A robot car looks ahead with an ultrasonic rangefinder. This piece houses it at the front of the deck and gives the car its face. The deck lies flush inside the rim of a tub. Measure from the deck's top, at the middle of the tub's front face; y runs rearward, and the deck's own edge is at y 2.3; mm.

- Rangefinder: board 45 × 20 × 1.6, its front at y 10.8. Two cans, 16 across and 12 long, point forward, 26 apart and 12.8 above the deck. It goes in from behind; posts on the deck then stop it moving back.
- Deck: two studs, 3 across and 2.4 high, at x ±29.5, y 9; two 3.4 holes at x ±29.5, y 20, reached from below.
- A cover's front wall stands at y 27.8.
- Room: 71 wide, between the heads of the deck's screws, and 45 high.
- Light knocks from children, indoors.
- 100 needed a year.

The cans must slide in straight and the board must stop at a set depth. Behind each 16.4 mm eye hole a collar, 19.2 mm outside, runs back to y 10.8. The board bears on the collars' ends, and the 12 mm cans stand 1.2 mm proud of the face.

The cab is a 2 mm PLA shell, open at the back, printed face down. The eyes and collars then print as true circles growing straight up, and nothing needs supports.

A foot along each side wall, 9.5 mm high, gives a tapping screw depth to bite, with a 2.3 mm pilot for a 2.9 mm screw. One foot has a round 3.4 mm hole for its stud. The other has a slot 4.4 mm long, so an error in the studs' spacing doesn't stop the cab from seating.

At 69 × 27.5 × 28.5 mm it stays inside its room and ends 0.3 mm short of the cover.

The part in build123d (millimetres):

```python
"""Cab."""

from build123d import *

SIDES = (1, -1)  # left, right
WALL = 2
GAP = 0.2
LEAD_IN = 0.4
UP = (Align.CENTER, Align.CENTER, Align.MIN)
TAPPING_PILOT = 2.3
CAB_W, CAB_L, CAB_H, CAB_ROOF_R, CAB_SHOULDER_R = 69, 27.5, 28.5, 105, 2.2
EYE_PITCH, EYE_Z, EYE_HOLE = 26, 12.8, 16.4
MOUTH_W, MOUTH_H, MOUTH_R = 8, 3.7, 0.8
BROW_W, BROW_H, BROW_Z, RECESS_DEPTH = 11.6, 1.8, 24.2, 0.6
CHEEK_L, CHEEK_H, CHEEK_Z = 23, 5, 11.2
COLLAR_D, FOOT_W, FOOT_H, FOOT_X, CAB_SCREW_Y = 19.2, 7, 9.5, 29.5, 20
STUD_Y, STUD_D, STUD_H, STUD_SLOT_L = 9, 3, 2.4, 4.4
CAN_L = 12
CAN_OUT = 1.2
SENSOR_Y = CAN_L - CAN_OUT


def arch(width, height, roof_r, shoulder_r):
    """Upright walls under a round roof, standing on y = 0."""
    with BuildSketch(mode=Mode.PRIVATE) as outline:
        Rectangle(width, height + 1, align=(Align.CENTER, Align.MIN))
        with Locations((0, height - roof_r)):
            Circle(roof_r, mode=Mode.INTERSECT)
        fillet(outline.vertices().filter_by(lambda v: v.Y > 1), shoulder_r)
    return outline.sketch


def across(y):
    """Sketch plane across the robot: x, z, with its normal forward."""
    return Plane.XZ.offset(-y)


eyes = [(s * EYE_PITCH / 2, EYE_Z) for s in SIDES]
with BuildPart() as cab:
    with BuildSketch(across(0)):
        add(arch(CAB_W, CAB_H, CAB_ROOF_R, CAB_SHOULDER_R))
    extrude(amount=-CAB_L)
    # The room inside leaves a foot along each wall
    with BuildSketch(across(WALL)):
        add(arch(CAB_W - 2 * WALL, CAB_H - WALL, CAB_ROOF_R - WALL, 1))
        with Locations(*[(s * FOOT_X, 0) for s in SIDES]):
            Rectangle(FOOT_W, 2 * FOOT_H, mode=Mode.SUBTRACT)
    extrude(amount=-CAB_L, mode=Mode.SUBTRACT)
    with Locations(*[(s * FOOT_X, CAB_SCREW_Y) for s in SIDES]):
        Cylinder(TAPPING_PILOT / 2, FOOT_H, align=UP, mode=Mode.SUBTRACT)
    # A round hole takes the deck's left stud, and a slot the right one
    with BuildSketch():
        with Locations((FOOT_X, STUD_Y)):
            Circle(STUD_D / 2 + GAP)
        with Locations((-FOOT_X, STUD_Y)):
            SlotOverall(STUD_SLOT_L, STUD_D + 2 * GAP)
    extrude(amount=STUD_H + LEAD_IN, mode=Mode.SUBTRACT)

    # The HC-SR04's cans slide into these collars until its board bears on them
    with BuildSketch(across(WALL)):
        with Locations(*eyes):
            Circle(COLLAR_D / 2)
    extrude(amount=WALL - SENSOR_Y)
    with BuildSketch(across(0)):
        with Locations(*eyes):
            Circle(EYE_HOLE / 2)
    extrude(amount=-SENSOR_Y, mode=Mode.SUBTRACT)
    chamfer(cab.edges(Select.LAST).filter_by(GeomType.CIRCLE).group_by(Axis.Y)[-1].filter_by(lambda e: e.radius < COLLAR_D / 2 - GAP), LEAD_IN)

    # Mouth, brow and cheeks
    with BuildSketch(across(0)):
        RectangleRounded(MOUTH_W, 2 * MOUTH_H, MOUTH_R)
    extrude(amount=-WALL, mode=Mode.SUBTRACT)
    with BuildSketch(across(0)):
        with Locations((0, BROW_Z)):
            Rectangle(BROW_W, BROW_H)
    extrude(amount=-RECESS_DEPTH, mode=Mode.SUBTRACT)
    with Locations(*[(s * CAB_W / 2, CAB_L / 2, CHEEK_Z) for s in SIDES]):
        Box(2 * RECESS_DEPTH, CHEEK_L, CHEEK_H, mode=Mode.SUBTRACT)

result = cab.part
```
